The rear bearing of a servo motor must slide lengthways as the motor warms, but its housing is aluminium, which wears and opens with heat. This part goes between them.

Sizes from the web that closes the housing's seat:
- housing seat 56.92 mm JS6, in a hub 72 mm outside; the web has a 42 mm bore;
- bearing 52 mm outside, 15 mm wide, from 4.5 to 19.5 mm;
- a wave spring, 51 mm outside and 43 mm inside, 3 mm high as fitted, pushes on the bearing with 130 N and needs a hard face behind it;
- a 22 mm shaft passes through.

The bearing carries about 210 N. It must still slide after this part is fitted, and the part must stay tight at 100 C. 2,000 a year.

A steel bore grows with the bearing ring and resists the wear of its sliding, so the sleeve is C45. It is turned from bar, with outside and bearing seat in one chucking to keep them concentric.

The outside is 57 mm, a shrink of 0.08 mm. At 100 C the aluminium has outgrown the steel by about 0.05 mm, so some grip remains.

The shrink also closes the bore. Wall and hub are about equally stiff (2.5 mm of steel against 7.5 mm of aluminium), so the bore loses about half, 0.04 mm. It is turned to 52.06 mm, which leaves roughly 0.02 mm for sliding. Both diameters are held to grade 6.

A 1.5 mm floor with a 42 mm bore backs the spring. With the 3 mm spring and the 15 mm bearing, that makes a cup 19.5 mm long.

CAD program (build123d, mm):

```python
"""Bearing sleeve. The rear bearing slides in it, and the wave spring bears on its floor"""

import math
from build123d import *

LEAD_IN = 0.5
REAR_BEARING = (25, 52, 15)
SLEEVE_D = 57
SLEEVE_FLOOR = 1.5
REAR_BEARING_PLAY = 0.06  # in the loose sleeve, whose bore closes by 0.02 to 0.056 as it is shrunk in
WAVE_ROOM = 3
REAR_WEB_BORE = 42


def corners(points):
    """For each point (x, y) or (x, y, radius) of a closed outline: where its rounding starts, its middle and its end."""
    found = []
    for before, point, after in zip([points[-1], *points], points, [*points[1:], points[0]]):
        here = Vector(*point[:2])
        back, on = (Vector(*before[:2]) - here).normalized(), (Vector(*after[:2]) - here).normalized()
        radius, half = point[2] if len(point) == 3 else 0, math.acos(max(-1, back.dot(on))) / 2
        middle = here + (back + on).normalized() * (radius / math.sin(half) - radius) if radius else here
        found.append((here + back * (radius / math.tan(half)), middle, here + on * (radius / math.tan(half))))
    return found


def outline(points, plane=Plane.XY):
    """A face through points (x, y) or (x, y, corner radius)."""
    bends, edges = corners(points), []
    for (start, middle, end), following in zip(bends, [*bends[1:], bends[0]]):
        if start != end:
            edges.append(Edge.make_three_point_arc(start, middle, end))
        if end != following[0]:
            edges.append(Edge.make_line(end, following[0]))
    return plane * Face(Wire(edges))


def half_section(points):
    """The half section of a round piece, through points (radius, z)."""
    return outline(points, Plane.XZ)


SLEEVE_LENGTH = REAR_BEARING[2] + WAVE_ROOM + SLEEVE_FLOOR
SLEEVE_BORE_R = (REAR_BEARING[1] + REAR_BEARING_PLAY) / 2
SLEEVE_BORE = [(SLEEVE_BORE_R + LEAD_IN, SLEEVE_LENGTH), (SLEEVE_BORE_R, SLEEVE_LENGTH - LEAD_IN), (SLEEVE_BORE_R, SLEEVE_FLOOR), (REAR_WEB_BORE / 2, SLEEVE_FLOOR)]
SLEEVE_OUTSIDE = [(SLEEVE_D / 2 - LEAD_IN, SLEEVE_LENGTH), (SLEEVE_D / 2, SLEEVE_LENGTH - LEAD_IN), (SLEEVE_D / 2, LEAD_IN), (SLEEVE_D / 2 - LEAD_IN, 0)]

with BuildPart() as sleeve:
    revolve(half_section([*SLEEVE_OUTSIDE, (REAR_WEB_BORE / 2, 0), *SLEEVE_BORE[::-1]]), Axis.Z)

result = sleeve.part
```
